Behind the removable front hood of a sweeping robot, something must cross the frame to hold what the hood's latches grip. It also carries the sensor that reads the steering angle.

Requirements, with the machine's middle as datum:
- It joins two upright steel hoops whose inner edges stand 272 mm to each side.
- Two latch keepers are welded under it, 168 mm to each side, and a bracket for the hood's switch 85 mm to the left.
- The sensor's 5 mm steel arm lies against its underside, with tapped M5 holes 12 mm to each side. The screws go in from above.
- A 400 N forward tug on the locked hood is shared by the two keepers. The middle may move 0.5 mm, or the sensor misreads.
- The hood's lean leaves room for a section of about 30 × 30 mm.
- It sits behind the hood, in damp and dust.
- Quantity: 200 a year.

Strength is no issue here; a flat, weldable underside and stiffness decide. A 25 mm square tube with 2 mm walls fits the room and gives keepers and sensor arm a flat seat, which a round tube wouldn't.

Each keeper pulls 200 N at 104 mm from the nearer end. Taken as simply supported, the tube bends under 21 N m. With a section modulus of 1,308 mm³ that is 16 MPa, and the middle moves 0.2 mm.

The length is 544 mm, to fit between the hoops, where the ends are welded. Two 5.5 mm holes run through both walls, 12 mm either side of the middle. Long M5 screws pass down through the tube into the arm's threads, so nobody has to hold a nut behind it.

It is S235 like the hoops, sawn to length, drilled, welded in and powder-coated with the frame.

CAD program (FreeCAD, mm):

```python
"""Catch tube."""

import FreeCAD as App
import Part
from FreeCAD import Vector

CLEAR = {3: 3.4, 4: 4.5, 5: 5.5, 6: 6.6, 8: 9, 10: 11}
TUBE = 40
LIGHT_TUBE = 25
SIDE_Y = 312
SENSOR_SCREWS = (-12, 12)


def drill(part, places, d, depth, above=1):
    """Holes in the part, down z from each place."""
    for place in places:
        top = place + Vector(0, 0, above)
        part = part.cut(Part.makeCylinder(d / 2, depth + above, top, Vector(0, 0, -1)))
    return part


def bar(start, end, w, h, wall):
    """Square tube along x."""
    length = end - start
    outer = Part.makeBox(length, w, h, Vector(start, -w / 2, -h / 2))
    corners = [e for e in outer.Edges if e.BoundBox.XLength > length / 2]
    outer = outer.makeFillet(wall, corners)
    inner = Part.makeBox(length, w - 2 * wall, h - 2 * wall,
                         Vector(start, -w / 2 + wall, -h / 2 + wall))
    return outer.cut(inner)


RAIL_IN = SIDE_Y - TUBE

tube = bar(-RAIL_IN, RAIL_IN, LIGHT_TUBE, LIGHT_TUBE, 2)
tube = drill(tube, [Vector(y, 0, LIGHT_TUBE / 2) for y in SENSOR_SCREWS], CLEAR[5], LIGHT_TUBE + 1)

result = tube
Part.show(result)
```
